A shaft crosses the chassis pan of a delivery robot and carries its suspension at both ends. Nuts on the shaft's ends clamp everything between them; inside the pan something must take that pull, or the sheet sides bow inward.

- Shaft: 25 mm in diameter
- Two flat flange faces, 194 mm apart, each a ring from 25 to 31 mm in diameter
- Pull of the nuts: 10 kN at most
- A battery lies 17 mm below the shaft's axis, and a board case 18 mm above it
- Dry, inside the chassis; no motion
- 1,000 a year

The job is pure compression between two faces, round a shaft. A length of stock tube does it with two saw cuts, so nothing needs tooling.

I take 30 x 2 mm in 6063-T6. Its 26 mm bore slips over the 25 mm shaft with 0.5 mm all round, and its outside stays within the 31 mm flange faces, so the whole wall bears. The section is π/4 x (30² - 26²) = 176 mm². At 10 kN that is 57 MPa, well under the alloy's yield, and the tube shortens by about 0.16 mm.

The outside also suits the neighbours: 2 mm remain to the battery and 3 mm to the board case.

The length is 194 mm, equal to the distance between the flanges. The ends are sawn square and tumbled to take off the burr, then the tube is anodised.

The model, in CadQuery:

```python
"""Shaft tube. Takes the pull of the pivot nuts between the two flanges."""

import cadquery as cq

SHAFT_TUBE = (30, 2)
SHEET = 3
PAN_HALF = 100
PAN_IN = PAN_HALF - SHEET

d, wall = SHAFT_TUBE

result = cq.Workplane("XY").circle(d / 2).circle(d / 2 - wall).extrude(2 * PAN_IN)
```
